The shaft on which a metronome's pendulum swings also carries the two pallets that the escape wheel drives. Distances are along the shaft from the rod's middle plane; the front end is tilted up 10°.

- Front bush: bore 1.0 mm, from 2.0 to 3.9 mm in front. A steel disc at 4.0 mm takes the thrust and must pick up each tick.
- Rear bush: bore 1.0 mm, from 28.6 to 30.5 mm behind. A leaf spring at 31.6 mm pushes the shaft forward with 0.3 N.
- Rod hub: bore 2.5 mm, from 5.5 mm behind to 1.0 in front, locked by a set screw.
- Two pallets, together from 18.0 to 25.8 mm behind, put on from the rear. Their bore is 3.04 mm with a flat 1.02 mm from the axis.
- The pendulum weighs 0.7 N. The wheel can push forward with 2 N.
- Friction decides the running time.
- 100,000 a year.

Friction torque grows with pivot radius, so the ends are as thin as the bushes allow: 0.95 mm. Bending there is small. With 0.7 N acting about 1.3 mm from the shoulder, the stress is 0.9/0.084 = 11 MPa.

Thin pivots that also rub on a disc and a spring must be hard. The shaft is turned from 16MnCr5, case-hardened to 58 HRC, and its pivots are ground. Both tips are pointed down to 0.3 mm, so the thrust rubs at a small radius.

The body is 3 mm thick. It steps down to 2.48 mm at 5.5 mm behind the rod's plane, and that shoulder places the hub. A flat milled 1 mm from the axis runs from the rear shoulder to 18 mm behind the plane. It keys both pallets, and its end places them. The body's shoulders stand 0.6 mm clear of each bush, so only the tips locate the shaft endwise.

The part in OpenSCAD (millimetres):

```openscad
// Pendulum shaft. The hub goes on up to the shoulder; the flat keys both pallets, and its end places them.

$fn = 96;
eps = 0.01;

LEAN = 10;
PIVOT = [0, -38.9, 53];
SWING_Y = [0, sin(LEAN), cos(LEAN)];
SWING_Z = [0, -cos(LEAN), sin(LEAN)];
ROD_T = 1;
SHAFT_D = 3;
SEAT_D = 2.48;
PIVOT_D = 0.95;
SHAFT_FLAT = 1;
SHAFT_FRONT = 1.4;
SHAFT_BACK = -28;
END_PLAY = 0.6;
HUB_L = 5;
THRUST_LIFT = 1;
SHEET = 1.2;
BUSH_FLANGE = 0.8;
ARBOR = [6, 37];
MODULE = 0.5;
GEAR_TEETH = 96;
PINION_TEETH = 10;
WHEEL_BELOW = 19;
PALLET_STEP = 3.9;
PALLET_LEAD = 2.9;
CENTRES = MODULE * (GEAR_TEETH + PINION_TEETH) / 2;
ARBOR_FROM_PIVOT = [0, ARBOR.x, ARBOR.y] - PIVOT;
ARBOR_SEEN = [0, ARBOR_FROM_PIVOT * SWING_Y, ARBOR_FROM_PIVOT * SWING_Z];
WHEEL_Z = ARBOR_SEEN.z + sqrt(pow(CENTRES, 2) - pow(WHEEL_BELOW + ARBOR_SEEN.y, 2));
REAR_LUG = SHAFT_BACK - END_PLAY - BUSH_FLANGE;
FRONT_LUG = SHAFT_FRONT + END_PLAY + BUSH_FLANGE;
SHAFT_TIP = FRONT_LUG + SHEET;
SHAFT_TAIL = REAR_LUG - SHEET - THRUST_LIFT;
PALLET_Z = WHEEL_Z - PALLET_LEAD;

// A round piece from its [radius, z] outline.
module turned(profile) {
    rotate_extrude() polygon(profile);
}

// The outline of a pivot, from its shoulder to its pointed tip.
function pivot(shoulder, tip, d = PIVOT_D) = [
    [d / 2, shoulder],
    [d / 2, tip - (d / 2 - 0.15) * (tip > shoulder ? 1 : -1)],
    [0.15, tip],
    [0, tip]
];

function reversed(points) = [for (i = [len(points) - 1 : -1 : 0]) points[i]];

SEAT_Z = -ROD_T / 2 - HUB_L;
FLAT_END = PALLET_Z + 2 * PALLET_STEP;

module shaft() {
    turned(concat(
        reversed(pivot(SHAFT_BACK, SHAFT_TAIL)),
        [
            [SHAFT_D / 2, SHAFT_BACK],
            [SHAFT_D / 2, SEAT_Z],
            [SEAT_D / 2, SEAT_Z],
            [SEAT_D / 2, SHAFT_FRONT]
        ],
        pivot(SHAFT_FRONT, SHAFT_TIP)
    ));
}

module flat() {
    translate([-SHAFT_D / 2, SHAFT_FLAT, SHAFT_BACK - eps])
        cube([SHAFT_D, SHAFT_D, FLAT_END - SHAFT_BACK + eps]);
}

difference() {
    shaft();
    flat();
}
```
